This part closes a small mains-powered centrifuge from below and carries its feet. The product weighs 0.5 kg and has no earth. Sizes in mm from the rotor axis (x right, y back) and the bench (z).

- Lies inside the case's skirt: inner radius 79.7 in front, sides at ±76.8, rear at 74.8, lower edge at z 6.
- Case bosses end at z 26 at (±45.5, ±53.5). Screws are 2.9 × 25 and need about 9 mm of thread in them.
- Three rubber feet, 5.8 high, have 4 mm barbed stems that grip 2.2 mm, at (0, −70) and (±57.5, 44).
- Glued pads, 6.3 high: two curved, 11.5 wide, 24° of arc at radius 56.5, at −31° and −149°; one straight, 45.5 × 13.5, at y 66.
- Closes two rear notches from below: 19.2 wide at x 17 up to z 8.5, and 7.2 wide at x −18 up to z 11.4.
- Carries a 50 × 25 rating label.
- 30,000 a year.

A flat insulating floor with many seats suits injection moulding, and mains inside asks for ABS V0. The plate is 2.2 mm thick, as the feet's barbs require, and lies 0.25 mm inside the skirt.

The case bosses end 18 mm above the plate. Four hollow pillars rise to meet them, so the screws clamp plastic on plastic. The screw heads sit in wells at z 10, which leaves 9 mm of a 25 mm screw in the boss.

A ring and eight radial ribs, 1.2 mm wide and 2.5 high, stiffen the floor. Twenty-two studs end 0.7 mm above the bench and take over if the rubber is pressed down that far. They are hollow from above, which avoids thick lumps that would sink.

Pockets 0.5 mm deep place the pads and the label. Two tongues at the rear close the notches and hold the cord's relief in place.

The part in build123d (millimetres):

```python
"""Bottom plate."""

from functools import cache
from math import cos, radians, sin, tan
from build123d import *

WALL = 2.2
RIB = 1.2
PLAY = 0.25  # a side, where mouldings slide
HEM = 6  # lower edge above the bench
BARREL = ((82.1, 4), (79.7, 29), (73.7, 57))  # radius, height
SCOOP_R, SCOOP_X, SCOOP_LEAN = 104, 25, 3.3
REAR_Y, REAR_LEAN = 77, 2
TAIL, TAIL_LEAN = ((63, 50), (27, 89)), 6  # facets between barrel and rear wall
CLEAR_D = 3.3
CASE_SCREWS, CASE_SEAT_Z, CASE_BOSS_Z = [(x, y) for x in (-45.5, 45.5) for y in (-53.5, 53.5)], 10, 26
ROCKER_X, CORD_X, INLET_Z = 17, -18, 15
ROCKER_CUT, CORD_CUT = (19.2, 12.9), (7.2, 7.2)  # the first takes a 21 x 15 snap-in rocker
PLATE_Z, STUD_TIP, STUD_RING, POCKET = 5.8, 0.7, 70, 0.5
STUD_ANGLES, SIDE_STUD_ANGLES, REAR_STUD = (10, 20, 30, 50, 60), (-15, -7.5, 0, 7.5, 15), (36.5, 63.5)
FEET = [(0, -STUD_RING), (-57.5, 44), (57.5, 44)]
FOOT_STEM = 4
REAR_PAD_Y, REAR_PAD_RUN, REAR_PAD_W = 66, 32, 13.5
SIDE_PAD_R, SIDE_PAD_ARC, SIDE_PAD_W, SIDE_PAD_ANGLES = 56.5, 24, 11.5, (-31, -149)
UP = (Align.CENTER, Align.CENTER, Align.MIN)
REAR = Plane((0, REAR_Y, HEM), x_dir=(-1, 0, 0), z_dir=(0, cos(radians(REAR_LEAN)), sin(radians(REAR_LEAN))))
ROCKER_AT, CORD_AT = (REAR.location * Pos(-x, INLET_Z - HEM) for x in (ROCKER_X, CORD_X))


def outline(*corners):
    """A polygon; a third number rounds that corner."""
    with BuildSketch() as s:
        Polygon(*[c[:2] for c in corners], align=None)
        for x, y, radius in (c for c in corners if len(c) == 3):
            fillet(s.vertices().sort_by_distance((x, y, 0))[0], radius)
    return s.sketch


def spun(*corners):
    """An outline of (radius, height), revolved about Z."""
    with BuildPart() as p:
        with BuildSketch(Plane.XZ):
            add(outline(*corners))
        revolve(axis=Axis.Z)
    return p.part


def both(corners):
    """The right half of an outline, completed by its mirror image."""
    return [*corners, *[(-x, *rest) for x, *rest in reversed(corners)]]


@cache
def skirt(inset):
    """The housing's flanks, inset from the outside."""
    low, high = BARREL[0][1], BARREL[2][1]
    with BuildPart() as p:
        with BuildSketch(Plane.XZ):
            with BuildLine():
                flank = ThreePointArc(*[(r - inset, z) for r, z in BARREL])
                Polyline(flank @ 1, (0, high), (0, low), flank @ 0)
            make_face()
        revolve(axis=Axis.Z)
        with BuildSketch(Plane.XY.offset(low)):
            add(outline(*both(TAIL)))
            offset(amount=-inset, kind=Kind.INTERSECTION)
        extrude(amount=high - low, taper=TAIL_LEAN)
        split(bisect_by=REAR.offset(-inset), keep=Keep.BOTTOM)
        for turn in (0, 180):
            with Locations(Rot(0, 0, turn) * Pos(SCOOP_X, 0, HEM - 5)):
                radius = SCOOP_R - inset + 5 * tan(radians(SCOOP_LEAN))
                Cone(radius, radius - 60 * tan(radians(SCOOP_LEAN)), 60, align=UP, mode=Mode.INTERSECT)
    return p.part


def pad_section(curved, inset):
    """Plan of a ribbed pad; the curved one lies about the product's axis."""
    with BuildSketch() as s:
        if curved:
            with BuildLine(mode=Mode.PRIVATE):
                path = CenterArc((0, 0), SIDE_PAD_R, -SIDE_PAD_ARC / 2, SIDE_PAD_ARC)
            SlotArc(path, SIDE_PAD_W - 2 * inset)
        else:
            SlotCenterToCenter(REAR_PAD_RUN, REAR_PAD_W - 2 * inset)
    return s.sketch


@cache
def make_bottom_plate():
    top, seat = PLATE_Z + WALL, CASE_SEAT_Z
    half = [(STUD_RING * sin(radians(a)), -STUD_RING * cos(radians(a))) for a in STUD_ANGLES] + [REAR_STUD]
    half += [((SCOOP_R - 12) * cos(radians(a)) - SCOOP_X, (SCOOP_R - 12) * sin(radians(a))) for a in SIDE_STUD_ANGLES]
    with BuildPart() as tongues:  # they close the notches under switch and cord
        for at, (wide, high) in ((ROCKER_AT, ROCKER_CUT), (CORD_AT, CORD_CUT)):
            with BuildSketch(Plane(at).offset(-0.1)):
                add(outline(*both([(wide / 2 - 0.05, -12), (wide / 2 - 0.15, -high / 2)])))
            extrude(amount=-WALL + 0.1)
            with Locations((at.position.X, REAR_Y - WALL, PLATE_Z)):
                Box(wide - 1, 3, WALL, align=UP)
        split(bisect_by=Plane.XY.offset(PLATE_Z))
    with BuildPart() as p:
        add(skirt(WALL + PLAY))
        split(bisect_by=Plane.XY.offset(PLATE_Z))
        split(bisect_by=Plane.XY.offset(top), keep=Keep.BOTTOM)
        add(tongues.part)
        with BuildSketch(Plane.XY.offset(top)):  # stiffening ribs
            Circle(24 + RIB)
            Circle(24, mode=Mode.SUBTRACT)
            with PolarLocations(42, 8, 22.5):
                Rectangle(35, RIB)
        extrude(amount=2.5)
        with Locations(*both(half)):
            add(spun((0, STUD_TIP), (1.7, STUD_TIP, 2.5), (3.9, PLATE_Z), (0, PLATE_Z)))
            add(spun((0, 3), (0.9, 3), (2.4, top), (0, top)), mode=Mode.SUBTRACT)
        with Locations(*CASE_SCREWS):
            add(spun((0, top), (6, top), (5.7, seat + 2, 1), (3.6, seat + 2), (3.3, CASE_BOSS_Z), (0, CASE_BOSS_Z)))
            add(spun((0, PLATE_Z), (4.3, PLATE_Z), (4, seat), (CLEAR_D / 2, seat), (CLEAR_D / 2 + 0.15, CASE_BOSS_Z), (0, CASE_BOSS_Z)), mode=Mode.SUBTRACT)
        with BuildSketch(Plane.XY.offset(PLATE_Z)):  # centre field, label field, seats for the pads
            Circle(22)
            with Locations((0, 39)):
                RectangleRounded(52, 26.5, 3)
            with Locations((0, REAR_PAD_Y)):
                add(pad_section(False, -0.2))
            for angle in SIDE_PAD_ANGLES:
                add(pad_section(True, -0.2), rotation=angle)
        extrude(amount=POCKET, mode=Mode.SUBTRACT)
        with Locations(*FEET):
            Cylinder(FOOT_STEM / 2, top, align=UP, mode=Mode.SUBTRACT)
    return p.part


result = make_bottom_plate()
```
